A toy xylophone's beater has a maple ball for a head. What's missing is the part that the child holds.

The ball is ready: a blind socket, 6.5 mm across and 13 mm deep, opens in the middle of a flat 7 mm wide. From that flat to the far side of the ball is 23 mm. The whole beater may be no longer than 150 mm.

The joint must survive a straight pull of 90 N and a torque of 0.34 N m, since a loose ball is a choking hazard. Air has to escape from the socket as the two go together. Users are 18 months and up, so expect chewing, and no moulded plastic. We build 50,000 a year and the toy is cheap, so keep the work on each one small.

Stock maple dowel, 7 mm across, needs only sawing and sanding over most of its length, and it matches the flat on the ball. It is 119 mm long. With 12 mm of that in the socket, the beater comes to 130 mm.

The end is turned down to a 6.4 mm tenon for gluing, which leaves 0.05 mm for glue all round and a shoulder that stops against the flat. The tenon ends 1 mm short of the socket's floor, so glue collecting there cannot hold the joint open. Twelve flutes, 0.2 mm deep, are pressed along it to let out air and spread the glue. A 0.5 mm chamfer leads it in.

At the flutes' roots, 6 mm across, 0.34 N m gives 8 MPa of shear, against about 14 MPa for the wood. Bending is the weak side: with the ball held, about 20 N across the far end can snap the tenon.

The free end is rounded 0.4 mm. The wood stays bare, which saves a coating step.

The part in OpenSCAD (millimetres):

```openscad
// Mallet handle.

$fn = 96;

HANDLE_D = 7;
HANDLE_L = 119;
HANDLE_EDGE_R = 0.4;
SOCKET_D = 6.5;
GLUE_PLAY = 0.1;
TENON_L = 12;
TENON_CHAMFER = 0.5;
FLUTE_COUNT = 12;
FLUTE_DEPTH = 0.2;  // pressed in; they spread the glue and let the air out of the socket
TENON_D = SOCKET_D - GLUE_PLAY;

eps = 0.01;

// Runs eps into the handle
module tenon() {
    rotate_extrude()
        polygon([
            [0, 0],
            [TENON_D / 2 - TENON_CHAMFER, 0],
            [TENON_D / 2, TENON_CHAMFER],
            [TENON_D / 2, TENON_L + eps],
            [0, TENON_L + eps]
        ]);
}

module flutes() {
    for (i = [0 : FLUTE_COUNT - 1])
        rotate([0, 0, i * 360 / FLUTE_COUNT])
            translate([TENON_D / 2, 0, -eps])
                cylinder(r = FLUTE_DEPTH, h = TENON_L + 3 * eps);
}

module handle() {
    rotate_extrude()
        polygon(concat(
            [[0, TENON_L], [HANDLE_D / 2, TENON_L]],
            [for (a = [0 : 5 : 90])
                [HANDLE_D / 2 - HANDLE_EDGE_R + HANDLE_EDGE_R * cos(a),
                 HANDLE_L - HANDLE_EDGE_R + HANDLE_EDGE_R * sin(a)]],
            [[0, HANDLE_L]]
        ));
}

union() {
    difference() {
        tenon();
        flutes();
    }
    handle();
}
```
